This part covers the nail end of a finger in an air-driven glove. The datum is the middle of the actuator foot before the last one, with distances toward the tip. It goes on from the rest of the finger's back at 6 mm. At 23 mm the last foot stands on it, held from below by two prongs, each 5 mm wide along the finger and 2.2 mm thick, 14 mm over both. Below its edges hangs a finger pocket 26.6 mm wide outside, which ends at 31 mm. A separate tape takes the actuator's thrust. This part has to follow the finger, with sweat and wiping, and to carry the pocket, which pulls on its edges with about 12 N when a vacuum of 0.5 bar in the actuator opens the finger. There are 80,000 a year.

No thrust reaches this cloth, so it can be soft: 2 mm stretch neoprene, die-cut in one with the rest of the back, which leaves no seam at 6 mm for the skin to feel. The vacuum turns the last bend with 0.18 N m. The pocket pulls on the 43 mm of edge round the tip, whose middle lies 15 mm on from that bend, so the pull is 12 N, or 0.28 N/mm. This cloth doubles its length at 0.6 N/mm, so it gives by nearly half there and still carries the pocket.

The strip is 28 mm wide in the flat. Worn, its sides fold down by 25° round a 12 mm radius and reach just past the pocket, which leaves an edge to stitch. It ends at 31 mm with the pocket. The end corners have a 13 mm radius, so the tip is almost a half round.

Two separate holes, 5.4 x 3.2 mm, take the prongs. They leave 0.2 mm beside each prong's width and 0.5 mm beside its thickness. The 8.6 mm of cloth between them stays whole, so the cloth is captive on the prongs.

CAD program (FreeCAD, mm):

```python
"""Fingertip back."""

import math
import FreeCAD as App
import Part
from FreeCAD import Vector

PITCH = 23  # from clip to clip
STUD_L = 14
STUD_W = 5
PRONG_T = 2.2
CLOTH = 2
FINGER_W, TIP_OVER = 28, 8
JOINT_X = 6  # the one orange cloth is drawn in shares, one a link, that end so far past each stud
FINGER = (25, 4.5, 12)  # turn of the side facets, their distance from the origin, radius of the folds

ANGLE, RADIUS = math.radians(FINGER[0]), FINGER[2]
FOLD_START = FINGER[1] / math.sin(ANGLE) - RADIUS * math.tan(ANGLE / 2)
FOLD_WIDTH = ANGLE * (RADIUS - CLOTH / 2)
FOLD_END = FOLD_START + FOLD_WIDTH
SPARE = 0.4


def on_cloth(x, y, z=0):
    """Where a point of the flat pattern lies on the outside of the worn cloth, with z standing out."""
    run = abs(y) - FOLD_START
    if run <= 0:
        return Vector(x, y, z)
    angle = ANGLE * min(run / FOLD_WIDTH, 1)
    rest = max(run - FOLD_WIDTH, 0)
    across = FOLD_START + (RADIUS + z) * math.sin(angle) + rest * math.cos(angle)
    height = (RADIUS + z) * math.cos(angle) - RADIUS - rest * math.sin(angle)
    return Vector(x, math.copysign(across, y), height)


def outline(corners):
    """The edges of a flat outline from its square corners (x, y, radius)."""
    ends = []
    edges = []
    for k, (x, y, radius) in enumerate(corners):
        corner = Vector(x, y, 0)
        before = Vector(*corners[k - 1][:2], 0) - corner
        after = Vector(*corners[(k + 1) % len(corners)][:2], 0) - corner
        before.normalize()
        after.normalize()
        start, end = corner + before * radius, corner + after * radius
        if radius:
            middle = corner + (before + after) * (radius * (1 - math.sqrt(0.5)))
            edges.append(Part.Arc(start, middle, end).toShape())
        ends.append((start, end))
    for k, (start, end) in enumerate(ends):
        edges.append(Part.LineSegment(ends[k - 1][1], start).toShape())
    return edges


def length_blank(root, width):
    """One link's share of the whole back, with both holes of its stud."""
    end, radius = PITCH + TIP_OVER, width / 2 - 1
    outlines = [outline([(JOINT_X, -root / 2, 0), (end, -width / 2, radius), (end, width / 2, radius), (JOINT_X, root / 2, 0)])]
    half_x, half_y = (STUD_W + 0.4) / 2, (PRONG_T + 1) / 2
    for y in (-(STUD_L - PRONG_T) / 2, (STUD_L - PRONG_T) / 2):
        outlines.append(outline([(PITCH - half_x, y - half_y, 1), (PITCH + half_x, y - half_y, 1),
                                 (PITCH + half_x, y + half_y, 1), (PITCH - half_x, y + half_y, 1)]))
    return outlines


def folded_sheet(x, length, width):
    """A plain strip of cloth with its two rolled folds."""
    middle = (FOLD_START + FOLD_END) / 2
    stops = (-width / 2, -FOLD_END, -middle, -FOLD_START, FOLD_START, middle, FOLD_END, width / 2)
    edges = []
    for z, way in ((0, 1), (-CLOTH, -1)):  # out along the top, back along the underside
        p = [on_cloth(x, way * y, z) for y in stops]
        edges += [
            Part.LineSegment(p[0], p[1]).toShape(),
            Part.Arc(p[1], p[2], p[3]).toShape(),
            Part.LineSegment(p[3], p[4]).toShape(),
            Part.Arc(p[4], p[5], p[6]).toShape(),
            Part.LineSegment(p[6], p[7]).toShape(),
            Part.LineSegment(p[7], on_cloth(x, way * width / 2, -CLOTH - z)).toShape(),
        ]
    return Part.Face(Part.Wire(edges)).extrude(Vector(length, 0, 0))


def worn(outlines):
    """The blank as it lies on its form: flats and rolled folds, cut square to the cloth along the blank's edges."""
    cloth = folded_sheet(JOINT_X - SPARE, PITCH + TIP_OVER - JOINT_X + 2 * SPARE, FINGER_W + 2 * SPARE)
    for edges in outlines:
        knife = []
        for edge in edges:
            count = max(8, int(edge.Length))
            steps = [k / count for k in range(count + 1)]
            spots = edge.discretize(Number=count + 1)
            rails = []
            for z in (SPARE, -CLOTH - SPARE):
                curve = Part.BSplineCurve()
                curve.interpolate(Points=[on_cloth(spot.x, spot.y, z) for spot in spots], Parameters=steps)
                rails.append(curve.toShape())
            knife.append(Part.makeRuledSurface(*rails))
        shell = Part.makeCompound(knife)
        shell.sewShape()
        pieces = cloth.generalFuse([shell])[0]
        cloth = max(pieces.Solids, key=lambda solid: solid.Volume)
    return cloth


result = worn(length_blank(FINGER_W, FINGER_W))
Part.show(result)
```
